A small air cylinder works a glue valve, and this part closes its top. It also carries the screw that sets how far the piston returns.

From the cylinder's axis, at its top face:
- The cylinder is 33 mm square with a 22 mm bore. An O-ring of 25.5 mm outside diameter lies in a groove in its top and needs a flat face.
- Two M3 x 35 screws at (13, 13) and (-13, -13) mm pass down through the 25 mm cylinder and need 6 mm of thread in the body below.
- The stroke screw is M6, on the axis, and is locked by a thin nut on a sealing washer 12 mm across.
- Air at up to 7 bar. With the valve shut, the piston pushes the stroke screw up with about 315 N.
- Two per machine, 240 a year.

The fixing screws leave 35 - 25 - 6 = 4 mm for the cap, so the plate is 4 mm thick. That gives the M6 stroke screw only four turns of thread. A boss 12 mm across and 4 mm high doubles it to 8 mm, and its flat top is the seat for the sealing washer.

Only two screws hold the cap, on one diagonal, 36.8 mm apart. With 315 N in the middle, the section across the other diagonal bends with 2,900 N mm. Less the M6 hole, and without counting the boss, it has 105 mm³, so the stress is about 28 MPa. At 7 bar the air inside the O-ring lifts with 360 N, or 180 N for each screw.

It is sawn from square 6061 bar that matches the cylinder, milled and anodised. The underside stays plain, because the groove is in the cylinder.

CAD program (build123d, mm):

```python
"""Cylinder cap."""

import math
from build123d import *

UP = (0, 0, 1)
RIGHT = (1, 0, 0)
BACK = (0, 1, 0)
CUT = Mode.SUBTRACT
CLEAR = {3: 3.4, 4: 4.5, 5: 5.5, 6: 6.6}


def both(u, middle=0):
    return middle - u, middle + u


def facing(point, way, across=None):
    """A place whose z looks the given way."""
    return Location(Plane(origin=point, z_dir=way, x_dir=across or (BACK if abs(way[0]) == 1 else RIGHT)))


def on(way, level, spots):
    """Places on the face that looks that way from that level; a spot gives the two other coordinates, in the order x, y, z."""
    k = [abs(v) for v in way].index(1)
    return [facing((*spot[:k], level, *spot[k:]), way) for spot in spots]


VALVE = 33
CYLINDER_BOLTS = [(13, 13), (-13, -13)]
CAP_T = 4


def boss(d, low, high, places=(Location(),), mode=Mode.ADD):
    """A cylinder along the z of each place."""
    with Locations(*[place * Pos(0, 0, (low + high) / 2) for place in places]):
        Cylinder(d / 2, abs(high - low), mode=mode)


def holes(places, d, depth):
    boss(d, -depth, 0, places, CUT)


def outline(corners):
    """A face through corners (u, v), or (u, v, radius) where they are rounded."""
    spots, edges = [], []
    for before, here, after in zip(corners[-1:] + corners[:-1], corners, corners[1:] + corners[:1]):
        p, radius = Vector(*here[:2]), here[2] if len(here) > 2 else 0
        a, b = (Vector(*before[:2]) - p).normalized(), (Vector(*after[:2]) - p).normalized()
        half = math.radians(a.get_angle(b)) / 2
        spots.append((p + a * (radius / math.tan(half)), p + (a + b).normalized() * (radius / math.sin(half) - radius), p + b * (radius / math.tan(half))) if radius else (p,))
    for here, after in zip(spots, spots[1:] + spots[:1]):
        if len(here) > 1:
            edges.append(Edge.make_three_point_arc(*here))
        if (after[0] - here[-1]).length > 1e-6:
            edges.append(Edge.make_line(here[-1], after[0]))
    return Face(Wire(edges))


def oblong(us, vs, radius=0):
    return [(us[0], vs[0], radius), (us[1], vs[0], radius), (us[1], vs[1], radius), (us[0], vs[1], radius)]


def prism(axis, corners, limits, mode=Mode.ADD, spots=((0, 0),)):
    """An outline extruded along "x", "y" or "z" between two limits; its corners give the two other coordinates, in the order x, y, z."""
    plane = {"x": Plane.YZ.offset(min(limits)), "y": Plane.XZ.offset(-max(limits)), "z": Plane.XY.offset(min(limits))}[axis]
    with BuildSketch(plane) as sketch:
        with Locations(*spots):
            add(outline(corners))
    extrude(sketch.sketch, amount=abs(limits[1] - limits[0]), dir=plane.z_dir, mode=mode)


CAP_BOSS = 4

with BuildPart() as part:
    prism("z", oblong(both(VALVE / 2), both(VALVE / 2), 1.5), (0, CAP_T))
    boss(12, CAP_T, CAP_T + CAP_BOSS)
    holes(on(UP, CAP_T + CAP_BOSS, [(0, 0)]), 6, CAP_T + CAP_BOSS)
    holes(on(UP, CAP_T, CYLINDER_BOLTS), CLEAR[3], CAP_T)

result = part.part
```
